This spacer holds a 38 mm motor off the front of a gearbox and keeps its pinion in mesh. Work from the motor's axis at the gearbox's front face.

The motor's face sits 7 mm forward, and a gasket 0.46 mm thick when clamped lies on each side of the spacer. The gearbox offers a 9 mm hole through a 3.5 mm wall. The motor has a 13 mm boss 3 mm long and a 3.175 mm shaft. Two M3 screws run from the gearbox into the motor, 12.5 mm out at 90° and 270°. A 6.6 mm plug passes 12 mm out at 225°.

The pinion pushes sideways with up to 45 N, and the motor's torque reaches 0.135 N·m. The gears are module 0.5, so centring matters. Outdoor use; 20,000 a year.

Subtracting the two gaskets from 7 mm leaves a ring 6.08 mm thick. Its real work is centring. An 8.96 mm spigot, 3.3 mm long, enters the gearbox's hole, and a 13.04 mm bore, 3 mm deep, takes the motor's boss. Each fit has 0.04 mm of play across, so the motor can sit at most 0.04 mm off centre, small for module 0.5 teeth.

I die-cast it in A380 and turn only the motor-side face, the spigot and the bore. The gearbox-side face lies on a gasket and stays as cast. The shaft hole, screw holes and plug window stay as cast too, tapered for release; the window is 7.3 mm at its narrowest. Five 7 mm pockets open toward the motor and stop 2 mm short of the gearbox side. They even out the wall for casting, save metal and leave a 3 mm rim for the gasket.

CAD program (build123d, mm):

```python
"""Motor ring.

Z = 0 is its gearbox-side face, 0.46 mm forward of the gearbox's front face; Z points to the motor.
"""

from math import cos, radians, sin, tan
from build123d import *

INNER_DRAFT = 2
STOCK = 0.4  # left on cast faces that are machined
SEAM = 22
GASKET_FITTED = 0.46
BODY_H = 15
CASE_FRONT = SEAM + BODY_H
LEAD_IN = 0.3
MOTOR_D = 38
MOTOR_FACE = 44
MOTOR_BOSS_D = 13
MOTOR_SCREW_R = 12.5
MOTOR_SCREWS = [(0, MOTOR_SCREW_R), (0, -MOTOR_SCREW_R)]
MOTOR_SCREW_HOLE = 3.4
RING_H = MOTOR_FACE - CASE_FRONT - 2 * GASKET_FITTED
RING_SPIGOT_D, RING_SPIGOT_L = 9, 3.3
RING_HOLE_D = 5
LEAD_WINDOW_R, LEAD_WINDOW_D = 12, 7.6
OUTLET_ANGLE = 225


def polar(radius, angle, centre=(0, 0)):
    return (centre[0] + radius * cos(radians(angle)), centre[1] + radius * sin(radians(angle)))


def turned(*points):
    """A solid of revolution about Z from its half section (radius, z)."""
    with BuildPart() as solid:
        with BuildSketch(Plane.XZ):
            Polygon(*points, align=None)
        revolve(axis=Axis.Z)
    return solid.part


def drafted_pin(diameter, start, end, draft=INNER_DRAFT):
    """A boss or a cored hole that has this diameter at start and narrows toward end."""
    return turned((0, start), (diameter / 2, start), (diameter / 2 - abs(end - start) * tan(radians(draft)), end), (0, end))


def bore(diameter, mouth, bottom, lead_in=LEAD_IN):
    """A machined hole with a chamfered mouth."""
    way = 1 if bottom > mouth else -1
    return turned((0, mouth), (diameter / 2 + lead_in, mouth), (diameter / 2, mouth + way * lead_in), (diameter / 2, bottom), (0, bottom))


LEAD_WINDOW = polar(LEAD_WINDOW_R, OUTLET_ANGLE)
RING_BORE = MOTOR_BOSS_D + 0.04
RING_SPIGOT = RING_SPIGOT_D - 0.04
RING_BORE_DEPTH = 3


def ring_casting():
    top = RING_H + STOCK
    with BuildPart() as ring:
        add(drafted_pin(MOTOR_D + 0.2, top, 0))
        add(drafted_pin(RING_SPIGOT + 3 * STOCK, 0, -RING_SPIGOT_L, 3))
        # Cored seat, pockets and holes
        add(drafted_pin(RING_BORE - 2 * STOCK, top, RING_H - RING_BORE_DEPTH + STOCK, 4), mode=Mode.SUBTRACT)
        add(drafted_pin(RING_HOLE_D + 0.6, top, -RING_SPIGOT_L, 3), mode=Mode.SUBTRACT)
        with Locations(*[polar(MOTOR_SCREW_R, OUTLET_ANGLE + 45 * k) for k in (2, 3, 4, 6, 7)]):
            add(drafted_pin(7, top, 2, 4), mode=Mode.SUBTRACT)
        with Locations(*MOTOR_SCREWS):
            add(drafted_pin(MOTOR_SCREW_HOLE + 0.6, top, 0, 3), mode=Mode.SUBTRACT)
        with Locations(LEAD_WINDOW):
            add(drafted_pin(LEAD_WINDOW_D + 0.4, top, 0, 3), mode=Mode.SUBTRACT)
    return ring.part


with BuildPart() as ring:
    add(ring_casting())
    add(turned((0, -RING_SPIGOT_L), (RING_SPIGOT / 2 - LEAD_IN, -RING_SPIGOT_L), (RING_SPIGOT / 2, LEAD_IN - RING_SPIGOT_L), (RING_SPIGOT / 2, 0),
               (MOTOR_D, 0), (MOTOR_D, RING_H), (0, RING_H)), mode=Mode.INTERSECT)
    add(bore(RING_BORE, RING_H, RING_H - RING_BORE_DEPTH), mode=Mode.SUBTRACT)

result = ring.part
```
